When the rider lets out the cable, something must swing a derailleur's cage back toward the frame. This spring does it, acting between a link and the cage about their common pivot.

- It sits round a sleeve 7 mm across, in 20.5 mm of length between the link's bush flange and a lug.
- On the link: a 2.5 mm hole parallel to the pivot, 12 mm from its axis. The link's face there is 1.2 mm behind the flange's.
- On the cage: a plate face 5.4 mm outboard of the axis, to press against about 8 mm below it, near the lug's end. Higher up, beside the coil, the plate's face is 6 mm from the axis.
- Torque: at least 0.5 N·m at rest, and at most 1.5 N·m after the link has turned 45° further.
- Many thousands of shifts, in rain and road salt.
- 20,000 a year.

The torque may only rise threefold over 45°, so the spring needs a low rate and a good deal of preload. Eight turns of 2.2 mm wire on a mean diameter of 9.6 mm give E·d⁴/(64·D·n) = 0.98 N·m per radian. With 35° of preload that makes 0.6 N·m at rest and 1.36 N·m at the end.

The nominal bending stress there is 32·M/(π·d³) = 1,300 MPa, about two thirds of the strength of hard-drawn spring wire, and the load winds the coil tighter.

Winding also shrinks it. The inside diameter goes from 7.4 to about 7.25 mm, still clear of the 7 mm sleeve. The coil is 20.1 mm long at rest and gains up to 0.3 mm, within the 20.5 mm of room.

One leg rises to a hook that enters the link's hole. The other runs down and turns back along the plate, so it bears on a length of wire and not on a cut end. The spring is stress relieved, zinc plated and baked.

The model, in FreeCAD:

```python
"""Return spring."""

from math import acos, cos, degrees, radians, sin
import FreeCAD as App
import Part
from FreeCAD import Vector

REST = 10
BUSH_T = 0.5
FOOT_FACES = (-5, 2)
HOOK_AT = 12
WIRE = 2.2
COIL_R = 4.8
COILS = 8
COIL_PITCH = 2.22
HOOK_L, HOOK_R, PLATE_LEG, PLATE_LEG_AT = 4, 2.8, 7.5, 184


def polar(radius, angle, centre=(0, 0)):
    return centre[0] + radius * cos(radians(angle)), centre[1] + radius * sin(radians(angle))


def bent_leg(start, corner, end):
    """Two straights at a right angle, joined by a bend of HOOK_R."""
    bend_start = corner + (start - corner).normalize() * HOOK_R
    bend_end = corner + (end - corner).normalize() * HOOK_R
    centre = bend_start + bend_end - corner
    bend_middle = centre + (corner - centre).normalize() * HOOK_R
    return [
        Part.LineSegment(start, bend_start).toShape(),
        Part.Arc(bend_start, bend_middle, bend_end).toShape(),
        Part.LineSegment(bend_end, end).toShape(),
    ]


def spring_path():
    """The return spring's wire about the lower inner pivot: hook in the link, leg, coil, leg, and foot on the inner plate.
    It is drawn as fitted, at rest; the free spring has 35 degrees less turn from leg to leg."""
    x, start = FOOT_FACES[1] + BUSH_T + WIRE / 2 + 0.1, 90 + REST + degrees(acos(COIL_R / HOOK_AT))
    hook, turns = Vector(x, *polar(HOOK_AT, 90 + REST)), COILS + (PLATE_LEG_AT - start) / 360
    coil_rotation = App.Rotation(
        Vector(0, *polar(1, start)), Vector(0, *polar(1, start + 90)), Vector(1, 0, 0), "ZXY"
    )
    helix = Part.makeHelix(COIL_PITCH, COIL_PITCH * turns, COIL_R)
    helix.Placement = App.Placement(Vector(x, 0, 0), coil_rotation)
    coil = helix.Edges[0]
    coil_start, coil_end = coil.Vertexes[0].Point, coil.Vertexes[-1].Point
    foot = coil_end + Vector(0, *polar(PLATE_LEG, PLATE_LEG_AT + 90))
    back = Vector(-HOOK_L - HOOK_R, 0, 0)
    link_leg = bent_leg(hook + back, hook, coil_start)
    plate_leg = bent_leg(coil_end, foot, foot + back)
    return Part.Wire([*link_leg, coil, *plate_leg])


path = spring_path()
profile = Part.Wire(Part.makeCircle(WIRE / 2, path.OrderedVertexes[0].Point, Vector(1, 0, 0)))
spring = path.makePipeShell([profile], True, True, 0)

result = spring
Part.show(result)
```
